Two ankle cranks turn on the front of a robot's shin, and their hubs need a guard against knocks, cloth and fingers. With the knee's axis as datum, the hubs are centred 105 and 171 mm below it. They are 34 mm across, and their fronts stand 33 mm ahead of the axis. The shin's flat front, 23 mm ahead, can hold the guard clear of the ankle drives' 46 mm bores round the hubs and their screws on 55 mm circles. One crank arm leaves to the left and the other to the right, their fronts level with the hubs'; each carries a rod's ball on its front, 38 mm from the hub's centre. The arms swing up by as much as 55° and down by as much as 46°, so the sides must stay open. The robot works indoors, falls now and then, and the guard is a spare part that a technician changes. Production is 600 a year.

Because the crank arms need both sides free, the guard is a curved strip and not a box. Such a strip leaves a plain two-part mould without slides, which pays at 600 a year, and PC-ABS takes knocks without splintering.

The wall is 2.5 mm. Its inside lies 34 mm ahead of the knee's axis, 1 mm clear of the hubs. The strip is 34 mm wide, just the hubs' width: with an arm 55° up, its ball passes 0.5 mm from the strip's edge, and would cut 3.5 mm into a strip of 42 mm. It starts 84 mm below the knee, 4 mm above the upper hub. If it ran on up to 68 mm and bent back toward the shin, the upper arm would strike that end from 38° up. Below the hubs it does bend back, and narrows to 24 mm.

Two posts on the centre line reach back to the shin's face. One stands 138 mm below the knee, midway between the hubs, where 20 mm of the shin's face is free between the drives' bores; the other is below the lower hub, at 207 mm. Each is hollow, so the M3 head sits deep inside on a 3 mm floor, out of the way of knocks.

A pair of posts at 138 mm, 10 mm to each side of the centre line, would steady the strip better against twisting, but at 55° up the lower arm would cut 2.6 mm into one of them. It clears the single post by over 3 mm. The shin's designer is asked for one M3 hole on the centre line there, in place of the two for such a pair, with 6 mm of thread: the shin's front is no thicker between the drives.

CAD program (FreeCAD, mm):

```python
"""Shin guard."""

import math
import FreeCAD as App
import Part
from FreeCAD import Vector

X = Vector(1, 0, 0)
CLEARANCE = {2: 2.4, 2.5: 2.9, 3: 3.4, 4: 4.5, 5: 5.5, 6: 6.6, 8: 9}
COUNTERBORE = {2: 4.4, 2.5: 5.2, 3: 6.2, 4: 7.8, 5: 9.5, 6: 11}
WALL = 2.5
DRAFT = 1  # degrees; the posts and the wells in them lean by 0.6 of it
SLOPE = math.tan(math.radians(DRAFT))
SHANK_X = (-18, 23)
SHIN_X, SHIN_SCREWS = 36.5, [(0, -138), (0, -207)]  # the front of the guard over the cranks' hubs


def outline(*corners):
    """A flat face across X within the corners (y, z, radius of its rounding)."""
    points, arcs = [Vector(0, y, z) for y, z, r in corners], []
    for k, p in enumerate(points):
        r = corners[k][2]
        a = (points[k - 1] - p).normalize()
        b = (points[(k + 1) % len(points)] - p).normalize()
        half = a.getAngle(b) / 2
        reach = r / math.tan(half)
        middle = p + (a + b).normalize() * (r / math.sin(half) - r)
        arcs.append((p + a * reach, middle, p + b * reach))
    edges = []
    for arc, following in zip(arcs, arcs[1:] + arcs[:1]):
        edges.append(Part.Arc(*arc).toShape())
        edges.append(Part.LineSegment(arc[2], following[0]).toShape())
    return Part.Face(Part.Wire(edges))


def both_sides(*corners):
    """An outline that is symmetric about y = 0, from its corners on the side of positive y."""
    return outline(*corners, *[(-y, z, r) for y, z, r in reversed(corners)])


def cones(level, points, d, length=70):
    """Round pins that widen along X by a mould's draft."""
    return [Part.makeCone(d / 2, d / 2 + 0.6 * SLOPE * length, length, Vector(level, y, z), X) for y, z in points]


def shin_form(inset=0.0):
    """A band round two circles that share the upright tangent at the front."""
    def arc(x, z, r, start, end):
        return [Vector(x + r * math.cos(t), -100, z + r * math.sin(t)) for t in (start, (start + end) / 2, end)]

    lean = 2 * math.atan2(190 - 88, 200 - 40)  # where the band leaves the circles at the back
    low = arc(SHIN_X - 200, -190, 200 - inset, lean, math.tau)
    high = arc(SHIN_X - 40, -88, 40 - inset, 0, lean)
    wire = Part.Wire([
        Part.Arc(*low).toShape(),
        Part.LineSegment(low[2], high[0]).toShape(),
        Part.Arc(*high).toShape(),
        Part.LineSegment(high[2], low[0]).toShape(),
    ])
    return Part.Face(wire).extrude(Vector(0, 200, 0))


guard = shin_form().cut(shin_form(WALL))
# no wider or higher: the cranks swing past its edges and its top
guard = guard.common(both_sides((12, -272, 6), (17, -200, 200), (17, -84, 8)).extrude(X * 60))

# posts from the shank out into the wall
form = shin_form(WALL / 2)
posts = [post.common(form) for post in cones(SHANK_X[1], SHIN_SCREWS, 9.2)]
guard = guard.multiFuse(posts).removeSplitter()

# sunk screws, with the room for their heads
floor = 3
holes = [Part.makeCylinder(CLEARANCE[3] / 2, floor, Vector(SHANK_X[1], y, z), X) for y, z in SHIN_SCREWS]
wells = cones(SHANK_X[1] + floor, SHIN_SCREWS, COUNTERBORE[3])
for tool in holes + wells:
    guard = guard.cut(tool)

result = guard.removeSplitter()
Part.show(result)
```
